Each prosthetic finger has a steel link that pulls it closed, with a pin at either end. Please design that pin, one type for both places; 3,000 a year.

The link is 2.5 mm thick and swings on the pin by up to 100°. At one end the pin sits in a lug of 7075-T6 aluminium (yield 500 MPa), 8 mm wide with a 2.7 mm slot in the middle for the link. At the other it sits in a hardened steel track with the same slot, gripped over the same 8 mm. Nothing may stand out of the lug.

The pull is 5.5 kN at the rated grip, and 250,000 lighter grips follow. The housings' holes will be made to suit you, at any whole or half millimetre up to 3.5: reamed in the aluminium, honed 0.005 mm larger in the steel. The pin must stay put without a head or clip, yet drive out for repair. Sweat and soapy water get in.

The soft lug sets the diameter. Each side of its slot is 2.65 mm long and takes 2.75 kN, but the pin's tapered end doesn't bear, which leaves 2.15 mm. A 2 mm pin would press on it with 640 MPa and a 2.5 mm one with 512, both beyond its yield. At 3 mm it is 426 MPa, 15% below. The pin itself then sees 2,750 / 7.14 = 385 MPa in shear, well within hardened 420 stainless, which also gives the link a hard surface to swing on.

It is turned from rod, hardened and ground to 3.015 mm. That is 0.015 mm over the reamed hole and 0.010 mm over the honed one, so it holds by its press fit alone and can still be driven out.

The length is 8 mm, flush with the lug. Each end tapers by 0.13 mm in radius over 0.5 mm, about 15°, which centres the pin and keeps it from shaving the aluminium as it goes in. Both ends are alike, so it can't be fitted the wrong way round.

The model, in build123d:

```python
"""Link pin."""

from build123d import *

TIGHT = {2: 0.015, 3: 0.015, 4: 0.01, 5.5: 0.02, 6.5: 0.02}  # by diameter: a pressed pin, barrel or bush is so much over its hole in aluminium
PIN_1 = 3
LINK_PIN_L = 8
LINK_PIN = (PIN_1 + TIGHT[PIN_1], LINK_PIN_L)  # diameter and length


def outline(*corners):
    """A polygon; a corner (x, y, r) is rounded."""
    with BuildSketch(mode=Mode.PRIVATE) as sketch:
        with BuildLine():
            Polyline(*[c[:2] for c in corners], close=True)
        make_face()
        for x, y, r in [c for c in corners if len(c) > 2]:
            fillet(sketch.vertices().sort_by_distance((x, y, 0))[0], r)
    face = sketch.face()
    return face if face.normal_at().Z > 0 else -face


def pin_profile(d, length):
    """Radius and height of a pin's outside, with a 15 degree lead at each end."""
    r, half, lead = d / 2, length / 2, 0.5
    return [(r - 0.13, half), (r, half - lead), (r, lead - half), (r - 0.13, -half)]


def make_pin(d, length):
    with BuildPart() as pin:
        with BuildSketch(Plane.XZ):
            add(outline((0, length / 2), *pin_profile(d, length), (0, -length / 2)))
        revolve(axis=Axis.Z)
    return pin.part


result = make_pin(*LINK_PIN)
```
